Soaked gel beads, 7 to 8 mm across, are poured into a toy gun and must run singly into its chamber. The hopper should hold 100 of them. Take the top of the chamber's neck as datum: it is 11.8 mm across outside with a 9.3 mm throat. A hatch opening 34 mm wide lies 43 to 64 mm behind it, in a roof whose underside is 37.5 mm above it. At the opening's front edge a lip hangs down to 35.2 mm above the datum. The hatch's catch hooks under it and reaches down to 32.4 mm; when the hatch is fitted, the catch comes in from the right, 42.6 to 44.5 mm behind the datum. The gun's walls leave 45 mm of width, and its rounded front, the mantlet, has an inner radius of 41.5 mm about a line 32 mm behind and 9.5 mm below the datum. A round collar opens into that front and gives more room, from 18 mm ahead of the datum to 1 mm behind it: its inner radius is 24 mm about the barrel's axis, 10 mm below the datum. A blade 3.6 mm thick moves with every shot from 8 to 19 mm behind the datum and up to 15.5 mm above it, to stir the beads. The gun elevates by up to 20°. Water that comes with the beads must drain; the chamber has a 2 mm drain in its underside. 100,000 a year.

Wet beads stop on any ledge or shallow floor. The floor therefore falls at 30° toward the neck, which leaves 10° when the gun points fully up, and every wall runs down to the throat. Only in the corners round the throat are there flats, up to 1.6 mm wide, which are too narrow to hold a bead.

Polypropylene is slippery, takes up no water and moulds cheaply. The throat is 9.4 mm across, slightly wider than the neck's. The neck's edge therefore stands in by 0.04 mm all round, or by about 0.2 mm on one side with the socket's play, which is too little to catch a bead. A socket fits over the neck with about 0.2 mm of play all round.

The blade works in a slot 4.2 mm wide in the floor. That is too narrow for a 7 mm bead but lets out the water that runs down the middle. The rest runs through the throat and leaves by the chamber's drain, so the hopper needs none of its own. A 7 mm bead sinks 0.7 mm into the slot and can stop at its lower end, until the blade pushes it on as it comes forward; one that lies behind the blade cannot leave the slot by itself. The blade pushes it out over the slot's upper end as it goes back, from where it can roll round the blade or into the slot again, so a last bead may stay until the gun is shaken.

The rim follows the gun's rounded front and roof to use the room. Inside are about 34 cm³. A 7.3 mm bead fills 0.2 cm³, and at 60% packing that makes 100, with nothing in reserve. Of 8 mm beads only about 76 go in. 100 of those need 45 cm³; the hopper is 25 by 42 mm at its top, so for them its rim and the gun's roof, with the hatch, must rise by about 11 mm.

The model, in FreeCAD:

```python
"""Hopper. A funnel for 100 beads, whose walls all run down to the throat; the floor still falls by 10 degrees at full elevation.
The nozzle's stirrer works in the slot, through which some of the beads' water drains. Its rim follows the mantlet and the roof.
The datum, the middle of the neck's top, is at x = -44.2, y = 0, z = 133.5; the gun's front is at -x, its right at +y, and z points up."""

import math
import FreeCAD as App
import Part
from FreeCAD import Vector

THIN = 1.3
BORE_Z = 123.5
ROOF = 172.5
MANTLET_R = 43
OPENING = (-1, 20, 17)
KEEPER_Z, CATCH_DEPTH, CATCH_RAMP = 168.7, 0.6, 40  # the lip that the catch hooks under, and the angle of its holding face to the pull
HOPPER_TOP = 168.3
HOPPER_SLOPE = 30
STIRRER_TOP, STIRRER_HALF = 149, 1.8  # the blade on the nozzle that stirs the beads
CAM_LIFT = 9.4
CAM_FREE = 0.25
FEED_X = -44.2
FEED_D = 9
TEE_BACK = -36.7
NECK_D = 12
NECK_TOP = 133.5
TAPPET_FLANGE = 2


def slope(angle):
    return math.tan(math.radians(angle))


def polygon_face(points):
    return Part.Face(Part.makePolygon(points + points[:1]))


def pad(rect, levels):
    """A drafted or bevelled extrusion: the rectangle (x0, x1, y0, y1) at each level (height, inset).
    An inset may be a list, one for each side: -y, +x, +y, -x."""
    x0, x1, y0, y1 = rect
    rings = []
    for height, inset in levels:
        right, back, left, front = inset if isinstance(inset, list) else [inset] * 4
        rings.append([
            Vector(x0 + front, y0 + right, height),
            Vector(x1 - back, y0 + right, height),
            Vector(x1 - back, y1 - left, height),
            Vector(x0 + front, y1 - left, height),
        ])
    faces = [polygon_face(rings[0]), polygon_face(rings[-1])]
    for low, high in zip(rings, rings[1:]):
        for k in range(4):
            faces.append(polygon_face([low[k - 1], low[k], high[k], high[k - 1]]))
    return Part.Solid(Part.Shell(faces))


def turned(profile, x):
    """A profile (radius, height) revolved about the vertical axis at x."""
    face = polygon_face([Vector(x + r, 0, h) for r, h in profile])
    return face.revolve(Vector(x, 0, 0), Vector(0, 0, 1), 360)


BARB_Z = KEEPER_Z - 0.05 - CATCH_DEPTH / slope(CATCH_RAMP)


def hopper_room():
    """What the mantlet, the collar and the roof leave for the hopper."""
    front, top, radius = -52.6, 164.6, MANTLET_R - 2.4
    start = Vector(front, -30, top - radius)
    end = Vector(front + radius, -30, top)
    reach = radius * (1 - math.sqrt(0.5))
    bend = Part.Arc(start, Vector(front + reach, -30, top - reach), end).toShape()
    sides = Part.makePolygon([
        end,
        Vector(-10, -30, top),
        Vector(-6, -30, HOPPER_TOP),
        Vector(43, -30, HOPPER_TOP),
        Vector(43, -30, 120),
        Vector(front, -30, 120),
        start,
    ])
    room = Part.Face(Part.Wire([bend] + sides.Edges)).extrude(Vector(0, 60, 0))
    collar = Part.makeCylinder(47.6 / 2, 12, Vector(-56, 0, BORE_Z), Vector(1, 0, 0))
    return room.fuse(collar).removeSplitter()


NOZZLE_FLANGE = TEE_BACK + CAM_FREE + TAPPET_FLANGE


def stirrer_slot():
    return (NOZZLE_FLANGE - TAPPET_FLANGE - 0.25, NOZZLE_FLANGE + CAM_LIFT + 0.4, -STIRRER_HALF - 0.3, STIRRER_HALF + 0.3)


half, throat, knee, lip, foot = NECK_D / 2 + THIN, FEED_D / 2 + 0.2, 147, NECK_TOP + 0.6, NECK_TOP + 1.1
outside = lambda z, side, front: (z, [-side, (foot - z) / slope(HOPPER_SLOPE), -side, -front])
inside = lambda z, side, front: (z, [-side, (lip - z) / slope(HOPPER_SLOPE), -side, -front])

hopper = pad((FEED_X - half, FEED_X + half, -half, half),
             [(NECK_TOP - 1.8, 0.05), (foot, 0), outside(foot + 0.3, 0.01, 0.01), outside(knee, 14.4, 0.8), outside(ROOF, 14.8, 1.2)])
hopper = hopper.cut(pad((FEED_X - throat - 0.2, FEED_X + 4, -4, 4),
                        [inside(lip, 0, 0), inside(knee + 0.6, 16.5, 2), inside(ROOF + 1, 16.9, 2.4)]))
hopper = hopper.common(hopper_room())

neck = turned([(0, NECK_TOP - 2), (NECK_D / 2 + 0.4, NECK_TOP - 2), (NECK_D / 2 + 0.08, NECK_TOP - 1.3), (NECK_D / 2 + 0.08, NECK_TOP),
               (throat, NECK_TOP), (throat, NECK_TOP + 3), (0, NECK_TOP + 3)], FEED_X)
slot = pad(stirrer_slot(), [(NECK_TOP, 0), (STIRRER_TOP, -(STIRRER_TOP - NECK_TOP) * slope(0.6))])
# the catch passes here as the hatch is fitted
catch = polygon_face([
    Vector(OPENING[0] - 1.3, 15, BARB_Z - 2.4),
    Vector(OPENING[0] + 2, 15, BARB_Z - 2.4),
    Vector(OPENING[0] + 2.3, 15, ROOF),
    Vector(OPENING[0] - 1.6, 15, ROOF),
]).extrude(Vector(0, 10, 0))

result = hopper.cut(neck).cut(slot).cut(catch).removeSplitter()
Part.show(result)
```
